Motors wear out first on a rental crawler, so this one has to come off forward with its mount, without opening the gearbox. With the motor's axis as datum, y to the right and z up, the motor has a pilot 13 mm across and 4.5 mm long, and M3 threads, 4 mm deep, at y = 11.7, z = 4.3 and y = -11.7, z = -4.3; its can is 37.6 mm across. The gearbox's flat face behind has a 13.1 mm bore for the pilot, and M2.5 threads at y = ±23.3, z = 0. Below z = -10 that face steps forward. Motor and face are 3 mm apart. Inside the gearbox a set screw grips the motor's shaft; a key slackens it through a plugged hole on top. A 3 mm shift rod at y = 11, z = -7 can come 2.5 mm out of the face. The motor weighs 230 g and its middle hangs 33 mm forward; a landing at 10 g loads it with 23 N. We need 4,000 a year.

A flat plate fills the 3 mm gap, so no bends or machined steps are needed. It is laser-cut from 6061 aluminium, which needs no mould and carries heat from the motor into the gearbox. The screw holes are drilled afterwards in a jig.

The motor is screwed on first, from behind. Its M3 heads are countersunk so that the plate lies flat on the gearbox. M3 x 6 screws then reach about 3 mm into the motor. Two ears bring the M2.5 screws outside the can, about 2 mm clear of it, where a key gets at them from the front.

The lower edge lies at z = -9.5 and clears the gearbox's step by 0.5 mm. In a landing the plate tips about that edge: 23 N x (33 + 3) mm / 9.5 mm = 87 N, or 44 N on each screw. A notch 4 mm wide lets the shift rod's end pass. The motor's pilot passes through the 13.1 mm hole and 1.5 mm into the gearbox's bore, which centres the motor.

The model, in CadQuery:

```python
"""Motor mount."""

from math import cos, radians, sin, tan
import cadquery as cq

CLEAR = {2.5: 2.7, 3: 3.2}
SIDES = (-1, 1)
MOTOR_Z = 134
MOTOR_MOUNT_T = 3
MOTOR_MOUNT_FOOT = 124.5
MOTOR_MOUNT_SCREWS = [(s * 23.3, MOTOR_Z) for s in SIDES]
SHIFT_ROD = (11, 127)
CASE_R = 20
MOTOR_PITCH, MOTOR_TURN = 25, 20  # 550 motor: 13 pilot, two M3 on 25
MOTOR_SCREWS = [(s * MOTOR_PITCH / 2 * cos(radians(MOTOR_TURN)), MOTOR_Z + s * MOTOR_PITCH / 2 * sin(radians(MOTOR_TURN))) for s in SIDES]

PLATE_PILOT = 13.1

ROD_NOTCH = [(SHIFT_ROD[0] + 2, MOTOR_MOUNT_FOOT, 0.5), (SHIFT_ROD[0] + 2, SHIFT_ROD[1] + 2, 1.8), (SHIFT_ROD[0] - 2, SHIFT_ROD[1] + 2, 1.8), (SHIFT_ROD[0] - 2, MOTOR_MOUNT_FOOT, 0.5)]  # for the shift rod's end


def mount_plate(foot, notch=()):
    """Round the motor's face, with an ear on each side."""
    r, ear = CASE_R + 0.5, MOTOR_MOUNT_SCREWS[1][0] + 3.2
    corner = r * tan(radians(37.5))
    # corners as x, y, radius
    half = [
        (corner + (corner + 1.5) * cos(radians(75)), MOTOR_Z + r - (corner + 1.5) * sin(radians(75)), 1),
        (ear, MOTOR_Z + 3.4, 2.8),
        (ear, MOTOR_Z - 3.4, 2.8),
        (r, MOTOR_Z - 4, 1),
        (r - 2, foot, 1),
    ]
    corners = [*half, *notch, *((-x, y, radius) for x, y, radius in reversed(half))]

    # the arc over the motor ends 15 degrees above the ears
    arc_x, arc_y = r * cos(radians(15)), MOTOR_Z + r * sin(radians(15))
    outline = cq.Workplane("XY").moveTo(arc_x, arc_y)
    for x, y, _ in corners:
        outline = outline.lineTo(x, y)
    plate = (
        outline.lineTo(-arc_x, arc_y)
        .threePointArc((0, MOTOR_Z + r), (arc_x, arc_y))
        .close()
        .extrude(MOTOR_MOUNT_T)
    )
    for x, y, radius in corners:
        plate = plate.edges(cq.selectors.NearestToPointSelector((x, y, MOTOR_MOUNT_T / 2))).fillet(radius)
    return plate


def make_motor_mount():
    """With its two screws out and the set screw on the motor's shaft slack, it comes off forward with the motor. Drawn flat: x runs to the right and y up, with the motor's axis at x = 0, y = 134. The motor lies against z = 0, the gearbox against z = 3."""
    return (
        mount_plate(MOTOR_MOUNT_FOOT, ROD_NOTCH)
        .faces(">Z").workplane(origin=(0, 0, 0))
        .pushPoints([(0, MOTOR_Z)]).hole(PLATE_PILOT)
        .pushPoints(MOTOR_SCREWS).cskHole(CLEAR[3], CLEAR[3] + 2 * 1.9, 90)
        .pushPoints(MOTOR_MOUNT_SCREWS).hole(CLEAR[2.5])
    )


result = make_motor_mount()
```
